- Inner end rib of a detachable outer wing panel; it butts against the centre wing. Two per aircraft, 200 a year, one shape for both sides.
- Datum: leading edge at the root, y aft, z up from the chord plane.
- Outline: a section of 300 chord, 12% thick, 3% camber. Skins with their bond take 0.65 of it above and below, back to y = 239.
- Behind that the aileron's end runs 3 mm away.
- Through it pass, along the span: a 25 mm carbon sleeve at (88, 6.5); a 6 mm steel pin at (200, 7) that sets the panel's angle; a 3 mm aileron pin at (244, 4.6); an 18 × 8 connector at (128, 8).
- Load: 8 N m of twist between the panels, taken by sleeve and angle pin.
- Plugged together and pulled apart daily.

Sleeve and angle pin stand 112 mm apart, so 8 N m of twist puts 71 N on the pin. In 6 mm birch plywood that is 71 / (6 × 6) = 2 MPa under the pin. The same thickness gives the sleeve and both skins a broad edge to bond to.

The outline is cut by laser. Up to y = 239 it lies 0.65 mm inside the wing's surface, to take the skins. Behind them it steps out to the full section and runs on to the trailing edge, where it guards the aileron's end.

The sleeve's hole is 25.2 mm and the connector's window 18.2 × 8.2 mm, both with room for glue. The holes for the pins, 6.1 and 3.1 mm, are only 0.1 mm over size, because they set the panel's angle and the hinge line; the aileron's is drilled after cutting. Being flat, the rib serves the other wing as it is.

The model, in build123d:

```python
"""Root rib, drawn flat: from the brief's datum x runs aft and y up; z runs along the span."""

from build123d import *

GLUE = 0.15  # bond line
THICK_PLY = 6
BREAK = 620
TIP = 1800
ROOT_CHORD, TIP_CHORD = 300, 258
WING_FOIL = (0.12, 0.03, 0.8)  # thickness, camber, half the trailing edge
SKIN = 0.5
CORE = SKIN + GLUE
PANEL_GAP = 0.2
SPAR_AT = (88, 6.5)
CENTRE_SPAR = (25, 22.1)
INCIDENCE_PIN, WING_LEAD = (200, 7), (128, 8)
SKIN_END = 239
HINGE_AT = (244, 4.6)


def plate(sketch, thickness):
    with BuildPart() as part:
        extrude(sketch, thickness, dir=(0, 0, 1))
    return part.part


def foil_point(foil, chord, u, side, inset=0.0):
    """A point of a four-digit section, from its leading edge; side is 1 above and -1 below."""
    thick, camber, edge = foil

    def point(u):
        half = 5 * thick * (0.2969 * u ** 0.5 - 0.126 * u - 0.3516 * u ** 2 + 0.2843 * u ** 3 - 0.1036 * u ** 4)
        mean = camber / 0.16 * (0.8 * u - u * u) if u < 0.4 else camber / 0.36 * (0.2 + 0.8 * u - u * u)
        return Vector(u * chord, (mean + side * half) * chord + side * edge * u)

    way = (point(u + 1e-5) - point(u - 1e-5)).normalized() if u else Vector(0, side)
    return point(u) + Vector(way.Y, -way.X) * side * inset


def foil_side(foil, chord, lead, side, inset=0.0, end=None):
    last = 1 if end is None else (end - lead) / chord
    return [foil_point(foil, chord, last * (k / 16) ** 2, side, inset) + Vector(lead, 0) for k in range(17)]


def foil_face(foil, chord, lead, inset=0.0, end=None):
    points = foil_side(foil, chord, lead, 1, inset, end)[::-1] + foil_side(foil, chord, lead, -1, inset, end)[1:]
    return Face(Wire([Edge.make_spline(points, parameters=list(range(len(points)))), Edge.make_line(points[-1], points[0])]))


def chord_at(x):
    """The wing's chord and leading edge; its trailing edge is straight."""
    chord = ROOT_CHORD - (ROOT_CHORD - TIP_CHORD) * max(abs(x) - BREAK, 0) / (TIP - BREAK)
    return chord, ROOT_CHORD - chord


def wing_face(x, inset=CORE, end=None):
    return foil_face(WING_FOIL, *chord_at(x), inset, end)


def holes(d, places):
    with Locations(*places):
        Circle(d / 2, mode=Mode.SUBTRACT)


def window(x0, x1, y0, y1, radius=0, mode=Mode.SUBTRACT):
    with Locations(((x0 + x1) / 2, (y0 + y1) / 2)):
        if radius:
            RectangleRounded(abs(x1 - x0), abs(y1 - y0), radius, mode=mode)
        else:
            Rectangle(abs(x1 - x0), abs(y1 - y0), mode=mode)


OUTER_X = (BREAK + PANEL_GAP, TIP)


def plug_window():
    window(WING_LEAD[0] - 9.1, WING_LEAD[0] + 9.1, WING_LEAD[1] - 4.1, WING_LEAD[1] + 4.1)


x = OUTER_X[0] + THICK_PLY
with BuildSketch() as rib:
    add(wing_face(x, 0))
    window(-5, SKIN_END + 0.3, -20, 40)
    add(wing_face(x, CORE, SKIN_END + 2))
    holes(CENTRE_SPAR[0] + 0.2, [SPAR_AT])
    holes(6.1, [INCIDENCE_PIN])
    holes(3.1, [HINGE_AT])
    plug_window()

result = plate(rib.sketch, THICK_PLY)
```
